Please lay out the plate that carries the control electronics at the top of the stacker's housing. It goes on the rear of the 8 mm steel front wall. Datum: y from the centre plane, z from the floor. Gantry feet limit it to y = ±150, the battery, which is lifted 8 to slide out, to z = 1,077 and the console to 1,315.

It carries three units:
- Navigation controller, 240 x 90, four M5 screws on 226 x 60, 20 W.
- Converter, 60 wide x 110 high, two M5 screws 98 apart, about 15 W of loss.
- Interface board, 190 x 100, six M3 standoffs: corners of 180 x 90 and the middles of the long sides.

Two cables come through the wall at z = 1,198, y = 0 and 60, in fittings up to 22 across that seat on the wall itself. The housing is closed and only vented. 300 a year.

About 35 W has to leave through the plate into the steel wall, so it is aluminium, 6061-T6, and stays bare: paint on it would hold back heat that already has the wall's own coat to pass. At 6 mm it spreads heat well and is thick enough to tap, so every unit screws straight in without nuts behind.

The size is 292 x 226, from z = 1,080 to 1,306. The navigation controller goes across the top, with converter and board side by side below. That leaves a strip about 30 mm high between board and controller, exactly where the cables arrive. Two 26 mm holes there clear the fittings, which then seat on the wall and not on the plate.

Four 6.6 holes, 10 in from the corners, take M6 screws into the wall. Laser cutting gives the outline and the clear holes; drilling and tapping M5 and M3 is the only other work.

The part in CadQuery (millimetres):

```python
"""Control panel, drawn flat: x here is the brief's y, y is its z from the floor, and the thickness runs rearward from the wall."""

import cadquery as cq

LIMIT_AT = (174, 60)
PANEL_T = 6
CONTROL_PANEL = (-146, 146, 1080, 1306)


class Unit:
    """Middle, size and screw pitch of a unit on a panel."""

    def __init__(self, y, z, w, h, depth, pitch):
        self.y, self.z = y, z
        self.w, self.h, self.depth = w, h, depth
        self.pitch = pitch


NAVIGATOR = Unit(0, 1259, 240, 90, 48, (226, 60))
CONVERTER = Unit(-97, 1145, 60, 110, 32, (0, 98))
BOARD = Unit(35, 1133, 190, 100, 1.6, (180, 90))
GLAND_Z = 1198  # the carriage's cable leaves the housing here
CLEAR = {3: 3.4, 4: 4.5, 5: 5.5, 6: 6.6, 8: 9, 10: 11, 12: 13.5, 16: 17.5}  # ISO 273
SIDES = (-1, 1)


def corners_of(pitch, centre=(0, 0)):
    """The corners of a rectangle; two points where one pitch is 0."""
    return sorted({(centre[0] + a * pitch[0] / 2, centre[1] + b * pitch[1] / 2) for a in SIDES for b in SIDES})


def panel_screws(panel):
    y0, y1, z0, z1 = panel
    return corners_of((y1 - y0 - 20, z1 - z0 - 20), ((y0 + y1) / 2, (z0 + z1) / 2))


def unit_screws(*units):
    return [at for unit in units for at in corners_of(unit.pitch, (unit.y, unit.z))]


CONTROL_UNITS = (NAVIGATOR, CONVERTER)
BOARD_HOLES = corners_of(BOARD.pitch) + corners_of((0, BOARD.pitch[1]))
BOARD_SCREWS = [(BOARD.y + u, BOARD.z + v) for u, v in BOARD_HOLES]

y0, y1, z0, z1 = CONTROL_PANEL
panel = (
    cq.Workplane("XY")
    .moveTo((y0 + y1) / 2, (z0 + z1) / 2)
    .rect(y1 - y0, z1 - z0)
    .extrude(PANEL_T)
    .edges("|Z")
    .fillet(5)
)

panel = (
    panel.copyWorkplane(cq.Workplane("XY", origin=(0, 0, PANEL_T)))
    .pushPoints(panel_screws(CONTROL_PANEL))
    .hole(CLEAR[6])
    .pushPoints([(0, GLAND_Z), (LIMIT_AT[1], GLAND_Z)])
    .hole(26)
    .pushPoints(unit_screws(*CONTROL_UNITS))
    .hole(5)
    .pushPoints(BOARD_SCREWS)
    .hole(3)
)

result = panel
```
